A worm gear at a robot's wrist runs in a case that is open on one side. The cover keeps grease in and rain out. Positions are forward/up from the wheel's axis, in mm.

- The case's flat face is rounded at 41 radius below the axis, and runs to 45 forward, 50 back and 65 up. The opening is 33 in radius, with upper corners out to ±20/33.
- Threads for the cover: M3 at −26/−26, 26/−26, 37/12 and 34/59.
- Two M6 screws that hold the case to the arm have heads 10 across and 6 high on the same face, at −42/26 and −42/52. They must stay tight when the cover comes off.
- The turning shaft, 14 in diameter, stands 3 out of the face. Its flat shoulder, 25 in diameter, lies 2 inside the face.
- A cable post screws into an M4 thread at −39.5/13, and a glued cable base 19 square sits at 18/34.
- No load but the cables. Needed: 60 a year.

With only cables and a seal to hold, a flat 2 mm plate of 5052-H32 is enough. It is laser-cut and black anodised, and lies on the case in a bead of sealant.

I follow the case's whole outline instead of covering just the opening. This gives the widest sealing face, and a flat place for the cable base and the post.

The outline then runs over the two wrist screws. Their holes are 11 mm, so the 10 mm heads stand through them on the case itself. The cover can come off for greasing while the wrist stays clamped.

The shaft's hole is 14.6 mm, which leaves 0.3 mm all round, so the shaft never rubs on the plate. Rain would get through this open gap, so a greased O-ring 14 × 2.5 of nitrile rubber goes on the shaft before the cover is fitted. Between shoulder and cover it is squeezed by 0.5 mm to 2 mm, and it bears on the plate at 16.5 mm across, outside the hole. It pushes the plate out with about 80 N, which bows it by some 0.1 mm over the opening and leaves 0.4 mm of the squeeze. At 2 mm of plate the shaft still stands 1 mm out, where its wire seal can be reached. The M3 and M4 holes have ordinary clearance.

The model, in CadQuery:

```python
"""Gear cover."""

import math
import cadquery as cq

COVER_T = 2
FORE_L = 463
INNER_SPAN = (88, 413)
FORK_BACK, FORK_FRONT, FORK_R, FORK_TOP = INNER_SPAN[1] - FORE_L, 45, 41, 65
FORK_SCREWS = [(-42, 26), (-42, 52)]
CABLE_POST = (-39.5, 13)
CASE_SCREWS = [(-26, -26), (26, -26), (37, 12), (34, 59)]
CLEAR = {3: 3.4, 4: 4.5, 5: 5.5, 6: 6.6, 8: 9}


def polar(r, angle, about=(0, 0)):
    return (about[0] + r * math.cos(math.radians(angle)), about[1] + r * math.sin(math.radians(angle)))


def heading(a, b):
    return math.degrees(math.atan2(b[1] - a[1], b[0] - a[0]))


def taut_outline(*discs):
    """The outline of a taut string round discs (centre, radius), listed anticlockwise."""
    pairs = list(zip(discs, discs[1:] + discs[:1]))
    outs = [heading(a, b) - math.degrees(math.acos((r - s) / math.dist(a, b))) for (a, r), (b, s) in pairs]
    first, first_r = discs[0]
    outline = cq.Workplane("XY").moveTo(*polar(first_r, outs[-1], first))
    for k, ((a, r), (b, s)) in enumerate(pairs):
        middle = outs[k - 1] + (outs[k] - outs[k - 1]) % 360 / 2
        outline = outline.threePointArc(polar(r, middle, a), polar(r, outs[k], a)).lineTo(*polar(s, outs[k], b))
    return outline.close()


def fork_outline(nose=0):
    """The outline of the case's face. Without a nose, as here, its front is flat."""
    flat = [] if nose else [((FORK_FRONT - 3, 16), 3)]
    return taut_outline(((0, 0), FORK_R), *flat, ((FORK_FRONT + nose - 3, FORK_TOP - 3), 3), ((FORK_BACK + 2, FORK_TOP - 2), 2), ((FORK_BACK + 3, 13), 3))


result = (
    fork_outline()
    .extrude(COVER_T)
    .faces(">Z")
    .workplane(origin=(0, 0, 0))
    .pushPoints([(0, 0)])
    .hole(14.6)  # an O-ring 14 x 2.5 on the shaft seals against the plate round it
    .pushPoints(FORK_SCREWS)
    .hole(11)
    .pushPoints(CASE_SCREWS)
    .hole(CLEAR[3])
    .pushPoints([CABLE_POST])
    .hole(CLEAR[4])
)
```
